The rear of an air-operated spray gun needs a closure that holds the needle's spring and limits its lift. Datum: the gun body's rear face; depths go into the body.

- The body has an M28 x 1 thread, 6.5 mm deep, and is 34 mm square.
- The piston, 20 mm across, has its back at 11 mm when the needle is shut. It must stop after 3 mm of travel.
- The spring is 14 mm across and 29 mm long when free. It must be 21 mm long with the needle shut, where it gives 67 N.
- Trigger air pushes the piston back with 151 N.
- Air behind the piston must escape.
- It is unscrewed by hand to service the needle, in paint and solvent.
- 40 a year.

The spring's length places the floor: 21 mm behind the piston's back, so 10 mm outside the body's face. A 2 mm end wall makes the head 12 mm long. It is 31 mm across, inside the body's 34 mm square.

The nose reaches 8 mm into the body, where the piston meets it after its 3 mm of lift. It is 19.6 mm across outside, round a 15 mm bore that guides the spring with 0.5 mm a side. So one turned part sets spring force and lift together, with no shims.

The 151 N from the piston is little for an M28 x 1 thread. I keep it 4.4 mm long, with a relief groove behind it so the shoulder seats on the body.

A 2 mm hole through the end wall lets the air out. It is turned from 6061 bar in one chucking and plated, to wipe clean.

A smooth plated head gives no grip: fingers wet with paint or solvent slip on it. So it has a straight knurl of 1 mm pitch, 8 mm of its 12 mm long, rolled in the same chucking before plating. Those 8 mm are first turned to 30.5 mm, and rolling raises them by about 0.5 mm, so the head stays 31 mm across. The 96 grooves are 0.45 mm deep and run out at the rear end, so a brush cleans them along their length.

The model, in CadQuery:

```python
"""Gun cap. The gun body's rear face is at z = GUN_TAIL, and +z goes into the body."""

import math
import cadquery as cq

EDGE = 0.5  # lead-in on bores and turned pieces
GUN_TAIL = -39
NEEDLE_LIFT = 3
PISTON_Z = -22
PISTON_T = 6

GUN_THREAD = 28
GUN_CAP_FLOOR, GUN_CAP_END, GUN_CAP_BORE = GUN_TAIL - 10, GUN_TAIL - 12, 15
GUN_CAP_TIP = PISTON_Z - PISTON_T - NEEDLE_LIFT
THREAD_PITCH, THREAD_START, THREAD_END = 1, GUN_TAIL + 6, GUN_TAIL + 1.6
THREAD_EDGE = 0.28  # smaller lead-in on the narrow shoulder at the thread relief
GUN_CAP_D, KNURL_L, KNURL_GROOVES = 31, 8, 96  # over the knurl's crests; turned to 30.5 there, and rolled at 1 mm pitch

cap_r = GUN_CAP_D / 2
thread_r = GUN_THREAD / 2
relief_r = (GUN_THREAD - 1.4 * THREAD_PITCH) / 2
tip_r = 19.6 / 2
bore_r = GUN_CAP_BORE / 2
hole_r = 2 / 2

# (radius, z) corners of the turned piece, counter-clockwise, with a lead-in on each outside corner
section = [
    (cap_r - EDGE, GUN_CAP_END),
    (cap_r, GUN_CAP_END + EDGE),
    (cap_r, GUN_TAIL - EDGE),
    (cap_r - EDGE, GUN_TAIL),
    (relief_r, GUN_TAIL),
    (relief_r, THREAD_END),
    (thread_r - THREAD_EDGE, THREAD_END),
    (thread_r, THREAD_END + THREAD_EDGE),
    (thread_r, THREAD_START - EDGE),
    (thread_r - EDGE, THREAD_START),
    (tip_r, THREAD_START),
    (tip_r, GUN_CAP_TIP - EDGE),
    (tip_r - EDGE, GUN_CAP_TIP),
    (bore_r + EDGE, GUN_CAP_TIP),
    (bore_r, GUN_CAP_TIP - EDGE),
    (bore_r, GUN_CAP_FLOOR),
    (hole_r + EDGE, GUN_CAP_FLOOR),
    (hole_r, GUN_CAP_FLOOR - EDGE),
    (hole_r, GUN_CAP_END + EDGE),
    (hole_r + EDGE, GUN_CAP_END),
]
piece = cq.Workplane("XZ").polyline(section).close().revolve(360, (0, 0, 0), (0, 1, 0))

# the knurl's V grooves, 0.45 deep, which run out at the rear end
grooves = (
    cq.Workplane("XY", origin=(0, 0, GUN_CAP_END))
    .polarArray(GUN_CAP_D / 2 + 0.05, 0, 360, KNURL_GROOVES)
    .polygon(4, 0.7 * math.sqrt(2))
    .extrude(KNURL_L)
)

result = piece.cut(grooves)
```
